A mower's electronics need a rainproof housing that slides forward through a 336 x 172 mm opening in the rear panel. This part is its floor, top and underside; separate plates close its two ends, and a flange frames its mouth at the panel's rear face. The tallest unit inside stands 64 mm above the floor with its studs. Two motor drivers, 108 mm either side of the middle and 48 mm below it, lose an estimated 5 W each in steady work, and their heat must pass through the floor to sinks outside. Nine cables leave forward, seven through M16 glands and two through M20; four more leave upward through M16 glands. The upper half of the floor carries a controller board 66 mm high, centred 46 mm above the middle. Plan for 500 a year.

Heat and rain decide this part. Aluminium 5052 spreads the drivers' heat, folds without cracking and can be welded, so I fold a channel from 1.5 mm sheet and leave the ends and flange to be welded on tight.

It is 330 mm long and 166 mm high, which leaves 3 mm all round in the opening. A depth of 74 mm puts the tallest studs 8.5 mm inside the mouth.

The nine forward glands sit in one row, 3 mm below the middle, between the controller board above and the drivers below. The four upward ones lie 48 mm from the floor's outer face. Each hole is 0.2 mm over its thread. Boards stand on blind standoffs pressed into the floor, so no water follows their threads. Four 4.5 mm holes take the screws of the heat sinks. Left dry, these four would let water creep behind a sink or under a screw's head and follow the thread inside. So each screw goes in with neutral-cure silicone under its head, and each sink, once screwed down, gets a bead of it all round its edge. None goes between sink and floor, where it would hold back the heat.

CAD program (build123d, mm):

```python
"""Control box. An aluminium channel, which spreads the drivers' heat, with its floor's outer face on z = 0, its mouth toward +z and its top toward -y; ends and flange are welded on all round, so that no corner stays open."""

import math
from build123d import *

SIDES = (-1, 1)  # right, left
SKIN = 1.5
CLEAR = {3: 3.4, 4: 4.5, 5: 5.5, 6: 6.6, 8: 9, 10: 11, 12: 13}  # clearance holes
TAIL_Y = 398
BOX_X = 165
BOX_Z = 339
BOX_H = 166
BOX_Y = 324
GLAND_Z, TOP_GLAND_Y = 336, 372  # one gland for each cable
GLAND_D = 16
BIG_GLAND_D = 20
GLANDS = {"lamps": -102, "engine": -34, "earth": 0, "starter": 34, "regulator": 68, "lift": 102, "minus": -68, "right motor": -138, "left motor": 138}
TOP_GLANDS = {"console": -144, "aerial": 30, "charge": 148, "plus": 116}
CONTROLLER, CONTROLLER_SIZE = (-88, 385), (140, 66)
DRIVERS, DRIVER_SIZE, DRIVER_BRIDGE = [(s * 108, 291) for s in SIDES], (100, 60), (0, 3)  # the last is the middle of its row of switches
BOARD_EDGE = 4.5
STANDOFF_D = 4.2
SINK_SCREW = 22  # either side of a bridge's middle; silicone seals the screws' heads and the sinks' edges
CONTACTOR, RECEIVER, FUSE_BLOCK, POST = (0, 288, 66), (18, 394, 56), (108, 386, 96), (10, 364, 40)  # x, z, stud pitch


def run(corners):
    """Lines and arcs through corners (u, v) or (u, v, radius); the first and last stay sharp."""
    points = [Vector(*c[:2]) for c in corners]
    edges, at = [], points[0]
    for before, point, after, corner in zip(points, points[1:], points[2:], corners[1:]):
        r = corner[2] if len(corner) > 2 else 0
        a, b = (before - point).normalized(), (after - point).normalized()
        half = math.acos(a.dot(b)) / 2
        start, end = point + a * (r / math.tan(half)), point + b * (r / math.tan(half))
        if (start - at).length > 1e-6:
            edges.append(Edge.make_line(at, start))
        if r:
            edges.append(Edge.make_three_point_arc(start, point + (a + b).normalized() * (r / math.sin(half) - r), end))
        at = end
    return edges + ([Edge.make_line(at, points[-1])] if (points[-1] - at).length > 1e-6 else [])


def upright(face):
    return face if face.normal_at().Z > 0 else -face


def faces_of(corners, t):
    """Both faces of a sheet that lies to the left of the corners; their third number is the inside radius."""
    points = [Vector(*c[:2]) for c in corners]
    ways = [(b - a).normalized() for a, b in zip(points, points[1:])]
    near, far = [], []
    for point, corner, a, b in zip(points, corners, ways[:1] + ways, ways + ways[-1:]):
        other = point + Vector(-a.Y - b.Y, a.X + b.X) * (t / (1 + a.dot(b)))
        r = corner[2] if len(corner) > 2 else 0
        radii = (0, 0) if not r else (r + t, r) if a.cross(b).Z > 0 else (r, r + t)
        near.append((point.X, point.Y, radii[0]))
        far.append((other.X, other.Y, radii[1]))
    return near, far


def bent(t, *corners):
    """Section of a bent sheet."""
    near, far = faces_of(corners, t)
    return upright(Face(Wire([*run(near), *run(far), *(Edge.make_line(near[k][:2], far[k][:2]) for k in (0, -1))])))


def across(y):
    """A plane at y with x and z as its axes; it extrudes toward -y."""
    return Plane.XZ.offset(-y)


def board_holes(size):
    return [(a * (size[0] / 2 - BOARD_EDGE), b * (size[1] / 2 - BOARD_EDGE)) for a in (-1, 1) for b in (-1, 1)]


BOARD_POSTS = [(x + u, z + v) for (x, z), size in [(CONTROLLER, CONTROLLER_SIZE)] + [(d, DRIVER_SIZE) for d in DRIVERS] for u, v in board_holes(size)]
UNIT_STUDS = [(x + k * pitch / 2, z) for x, z, pitch in (CONTACTOR, RECEIVER, POST, FUSE_BLOCK) for k in (-1, 1)]
BRIDGES = [(x + DRIVER_BRIDGE[0], z - DRIVER_BRIDGE[1]) for x, z in DRIVERS]
SINK_SCREWS = [(x + s * SINK_SCREW, z) for x, z in BRIDGES for s in SIDES]
GLAND_SIZES = {name: BIG_GLAND_D if "motor" in name else GLAND_D for name in GLANDS}


def in_box(places):
    """From x and z to the box's own floor."""
    return [(x, BOX_Z - z) for x, z in places]


BOX_DEEP = TAIL_Y - BOX_Y

half = BOX_H / 2
with BuildPart() as box:
    with BuildSketch(Plane.YZ):
        add(bent(SKIN, (-half, BOX_DEEP), (-half, 0, SKIN), (half, 0, SKIN), (half, BOX_DEEP)))
    extrude(amount=BOX_X, both=True)
    with BuildSketch():
        for places, d in (*[([(x, GLAND_Z)], GLAND_SIZES[name] + 0.2) for name, x in GLANDS.items()], (BOARD_POSTS, STANDOFF_D), (UNIT_STUDS, 4), (SINK_SCREWS, CLEAR[4])):
            with Locations(*in_box(places)):
                Circle(d / 2)
    extrude(amount=SKIN, mode=Mode.SUBTRACT)
    with BuildSketch(across(SKIN - half)):
        with Locations(*[(x, TOP_GLAND_Y - BOX_Y) for x in TOP_GLANDS.values()]):
            Circle(GLAND_D / 2 + 0.1)
    extrude(amount=SKIN, mode=Mode.SUBTRACT)

result = box.part
```
